At the foot of a hydraulic ram we need a bearing that keeps it central in its pressure tube, and also stops it from being pumped out at the top. One per table, 300 a year.

The tube's bore is 40 mm, smooth steel, full of oil. The ram's end is 28 mm in diameter. The ring sits there between the ram's 30 mm shoulder and a standard 28 mm circlip, 10 mm apart.

Side load is 2.9 kN when someone leans on the table at full height. The ram slides 205 mm and also turns.

At the end of travel the ring's upper face meets a flat roof. The ram passes out through a 31 mm hole in it, flared to 34 mm at the mouth. Oil must pass the ring freely everywhere, and must still reach that mouth when the ring is against the roof.

The ring rubs on steel in oil, so it is phosphor bronze, turned. With 0.5 mm chamfers, 9 mm of its 10 mm length bears: 2,900 / (40 × 9) = 8 MPa, which is modest for slow sliding. It is 39.92 mm across, so 0.08 mm of play holds the ram upright without binding.

That close fit would trap oil above the ring, so six 2.5 mm holes run through it, 29 mm² in all. Their circle is 34.5 mm across, which puts each hole between 16 and 18.5 mm from the axis. That clears the ram's shoulder by 1 mm. It also overlaps the flared mouth, 17 mm in radius, by 1 mm, so the holes stay open when the ring is hard against the roof. The metal left is 2 mm towards the bore and about 1.5 mm towards the outside.

The model, in OpenSCAD:

```openscad
// Guide ring. The ram's lower bearing, which runs in oil in the honed pressure tube.

$fn = 96;

// its lower end carries a guide ring
RAM_END_D = 28;
RING_L = 10;
RING_PLAY = 0.08;

// oil passes through the ring
RING_HOLES = 6;
RING_HOLE_D = 2.5;
RING_PCD = 34.5;

TUBE_BORE = 40;
BREAK = 0.5;
RING_FIT = TUBE_BORE - RING_PLAY;

eps = 0.01;

// Half section of the ring, with both outer edges chamfered
module ring_profile() {
    polygon([
        [RAM_END_D / 2, 0],
        [RING_FIT / 2 - BREAK, 0],
        [RING_FIT / 2, BREAK],
        [RING_FIT / 2, RING_L - BREAK],
        [RING_FIT / 2 - BREAK, RING_L],
        [RAM_END_D / 2, RING_L]
    ]);
}

module ring() {
    difference() {
        rotate_extrude()
            ring_profile();

        for (i = [0 : RING_HOLES - 1])
            rotate([0, 0, i * 360 / RING_HOLES])
                translate([RING_PCD / 2, 0, -eps])
                    cylinder(d = RING_HOLE_D, h = RING_L + 2 * eps);
    }
}

ring();
```
